This part is the backbone of a floor robot's scrubbing deck: it hoods the roller, leads litter into a tray and ties the deck together.

Origin: the roller's axis, 35 mm above the floor; y rearward, z up.

- Roller: 70 mm across, 260 mm long, throws litter rearward.
- End plates: inner faces 271.4 mm apart, removable; the right one comes off by hand.
- Tray: y 42.6 to 79.7, z −24 to 25.5, slides out to the right; water must drain from under it.
- Rubber lip: 2 mm thick, lies on a 65° ramp; its 3.2 mm bead sits 4.4 mm behind its face at z −11.
- Spray bar: 9.5 mm across, at y −44, z 13, jets aimed at the roller.
- Two guide rods stand on top at x ±100, y 0, with M5 screws from below.
- Lift screw: 8 mm shank at x 0, y 43; pulls up with 150 N at most.
- Two gauge wheels, 24 mm across, land when the deck has sunk 3 mm. The left one's 4.2 mm tapping screw, at y 37.2, z −20, runs through the left plate into this part.
- Wet, with cleaner and grit.
- 2,000 a year.

Roller, ramp, lip, tray and spray bar all run the full width with a constant section, so one extruded profile can serve them all. I saw it to 271.4 mm.

Walls are 2.4 mm. The hood clears the bristles by about 3 mm ahead and 6 mm above, while the lip on the ramp passes 1.3 mm from them, so litter is swept up over the sill into the tray's channel. Behind the ramp a 3.4 mm groove with a 1.8 mm neck takes the lip's bead.

Three slit ports of 3.3 mm take the end plates' screws. At the right end two are opened for M4 threads, so thumb screws can be used often. A larger port holds the spray bar, with a 5 mm slit toward the roller. Every port is open, so the die needs no mandrel.

Only holes remain to be drilled: two of 5.5 mm for the rods, one of 9 mm for the lift and 7 mm drains below. One more 7 mm hole below, at x 0, y 48, lets a ball-ended key up to the lift screw at a slant of about 5°. Straight under the screw, at y 43, it would cut 2.8 mm into the back of the ramp, notch the sill and break into the lip's groove, so litter would drop through it to the floor; 5 mm further rearward it clears the ramp by 2.2 mm. 6063 extrudes well in thin walls; 15 µm of anodising protects it from neutral cleaner. Above about pH 8.5 and below about pH 4 the film dissolves, so the robot's instructions must rule out alkaline and acid cleaners.

The part in FreeCAD (millimetres):

```python
"""Brush housing. The deck's backbone. The roller runs in its front half, and the tray slides in its rear half.
Here z = 0 is the floor, and the roller's axis lies at y = -76, z = 35; the right end is at -x."""

import math
import FreeCAD as App
import Part
from FreeCAD import Vector

X = Vector(1, 0, 0)
Z = Vector(0, 0, 1)
SIDES = (1, -1)
CLEAR = {3: 3.4, 4: 4.5, 5: 5.5, 6: 6.6, 10: 11}    # clearance holes

ROLLER_Y = -76
DECK_Z, DECK_T, DECK_HALF = 76, 2.28, 138
CHEEK_X = DECK_HALF - DECK_T
HOOD_WALL, HOOD_FRONT, HOOD_BACK, HOOD_FLOOR = 2.4, ROLLER_Y - 38, 4, 11   # the housing's inside
DECK_TOP, DECK_LIFT_Y = DECK_Z + HOOD_WALL, -33
SILL, RAMP_ANGLE, LIP_Z, LIP_T = (ROLLER_Y + 40.5, 36), 65, (4.5, 27), 2   # the bristles sweep litter up the lip and the ramp, 1.3 clear of them
BEAD_Z, BEAD_UNDER, BEAD_D, BEAD_NECK = 24, 4.4, 3.2, 1.6   # the lip's bead slides into a groove of the housing
GAUGE_Z = 15                                        # two gauge wheels land when the deck has sunk 3, with the lip 1.5 off the floor
SCREW_PORTS, PORT_CORE = [(ROLLER_Y - 39.5, 22), (ROLLER_Y + 27, 72.5), (ROLLER_Y + 37.2, GAUGE_Z)], 3.3
GUIDE_X = 100
SPRAY_BAR = (ROLLER_Y - 44, 48)
SPRAY_D = 9.525
TRAY_Y = (SILL[0] + 2.1, HOOD_BACK - 0.3)
TRAY_Z = (HOOD_FLOOR, 60.5)
TRAY_DRAINS = [(x, -15) for x in range(-120, 121, 30)]


def prism(points):
    """A profile through corner points (u, v) or (u, v, radius), extruded over the housing's length."""
    corners = [Vector(p[0], p[1], 0) for p in points]
    arcs, ends = [], []
    for i, p in enumerate(points):
        corner = corners[i]
        if len(p) > 2:
            r = p[2]
            a = (corners[i - 1] - corner).normalize()
            b = (corners[(i + 1) % len(corners)] - corner).normalize()
            half = a.getAngle(b) / 2
            start = corner + a * (r / math.tan(half))
            end = corner + b * (r / math.tan(half))
            middle = corner + (a + b).normalize() * (r / math.sin(half) - r)
            arcs.append(Part.Arc(start, middle, end).toShape())
            ends.append((start, end))
        else:
            arcs.append(None)
            ends.append((corner, corner))
    edges = []
    for i, arc in enumerate(arcs):
        if arc:
            edges.append(arc)
        edges.append(Part.LineSegment(ends[i][1], ends[(i + 1) % len(ends)][0]).toShape())
    return Part.Face(Part.Wire(edges)).extrude(Z * (2 * CHEEK_X))


def oblong(u0, u1, v0, v1):
    return [(u0, v0), (u1, v0), (u1, v1), (u0, v1)]


def rod(centre, d, length, way=0):
    """A cylinder across the section, with its seam turned to an angle."""
    shape = Part.makeCylinder(d / 2, length)
    shape.Placement = App.Placement(Vector(centre[0], centre[1], 0), App.Rotation(Z, way))
    return shape


def keyhole(centre, bore, slit, way, reach):
    """A bore along the housing, with a slit that runs from its centre at an angle."""
    box = Part.makeBox(reach, slit, 2 * CHEEK_X, Vector(0, -slit / 2, 0))
    box.Placement = App.Placement(Vector(centre[0], centre[1], 0), App.Rotation(Z, way))
    return rod(centre, bore, 2 * CHEEK_X, way).fuse(box)


def holes(points, d, z0, z1):
    return [Part.makeCylinder(d / 2, z1 - z0, Vector(x, y, z0)) for x, y in points]


GUIDES = [(s * GUIDE_X, ROLLER_Y) for s in SIDES]


def on_ramp(z, under=0.0):
    """The point (y, z) at that height on the ramp, or so far under its face."""
    slope = math.radians(RAMP_ANGLE)
    return SILL[0] - (SILL[1] - z) / math.tan(slope) + under / math.sin(slope), z


def lip_bead(play=0.0):
    """The bead behind the lip, on its neck; with play, their groove."""
    y, z = on_ramp(BEAD_Z)
    inward = math.radians(RAMP_ANGLE - 90)
    centre = (y + BEAD_UNDER * math.cos(inward), z + BEAD_UNDER * math.sin(inward))
    return keyhole(centre, BEAD_D + 2 * play, BEAD_NECK + 2 * play, RAMP_ANGLE + 90, BEAD_UNDER - LIP_T / 2)


KEY_HOLE = (0, DECK_LIFT_Y + 5)                     # behind the lift screw, so that it clears the ramp; a ball-ended key reaches the screw at a slant
PORT_THREAD, HOUSING_DRAINS = 14, [KEY_HOLE, *TRAY_DRAINS[::2]]


def housing_body():
    """Hood, tray channel and ramp in one profile, with a groove for the lip and open ports for the plates' screws and the spray bar."""
    t, wall, (lip, roof, foot) = HOOD_WALL, TRAY_Y[0] - 0.3, SCREW_PORTS
    inner, outer = 0.6, 0.6 + t
    hood = prism([
        (HOOD_FRONT, lip[1]),
        (HOOD_FRONT, DECK_Z, inner),
        (HOOD_BACK, DECK_Z, inner),
        (HOOD_BACK, HOOD_FLOOR, inner),
        (wall - 1, HOOD_FLOOR),
        (wall - 1, HOOD_FLOOR - t),
        (HOOD_BACK + t, HOOD_FLOOR - t, outer),
        (HOOD_BACK + t, DECK_TOP, outer),
        (HOOD_FRONT - t, DECK_TOP, outer),
        (HOOD_FRONT - t, lip[1]),
    ])
    ramp = prism([SILL, on_ramp(LIP_Z[1]), on_ramp(LIP_Z[1], LIP_T), on_ramp(HOOD_FLOOR - t, LIP_T), (wall, HOOD_FLOOR - t), (wall, SILL[1])])
    ledge = prism(oblong(HOOD_BACK - 5, HOOD_BACK + 1, TRAY_Z[1] + 0.5, TRAY_Z[1] + 2.5))  # keeps litter from behind the tray
    body = hood.fuse(ramp).fuse(ledge).removeSplitter()
    body = body.cut(lip_bead(0.1))
    for centre, bore, slit, way, more in ((lip, PORT_CORE, 1.7, -90, 2.2), (roof, PORT_CORE, 1.7, -90, 2.2), (foot, PORT_CORE, 1.7, -90, 0),
                                          (SPRAY_BAR, SPRAY_D + 0.3, 5, 0, 2.2)):
        if more:
            body = body.fuse(rod(centre, bore + 2 * more, 2 * CHEEK_X, way))
        body = body.cut(keyhole(centre, bore, slit, way, 8))
    for centre in (lip, roof):
        body = body.cut(rod(centre, 4, PORT_THREAD, -90))
    # the section's u, v and length become y, z and x
    place = App.Placement(X * -CHEEK_X, App.Rotation(Vector(1, 1, 1), 120))
    return body.removeSplitter().transformed(place.toMatrix())


housing = housing_body()
for hole in (holes(GUIDES, CLEAR[5], DECK_Z - 1, DECK_TOP) + holes([(0, DECK_LIFT_Y)], 9, DECK_Z - 1, DECK_TOP)
             + holes(HOUSING_DRAINS, 7, 0, SILL[1] + 2)):
    housing = housing.cut(hole)

result = housing.removeSplitter()
Part.show(result)
```
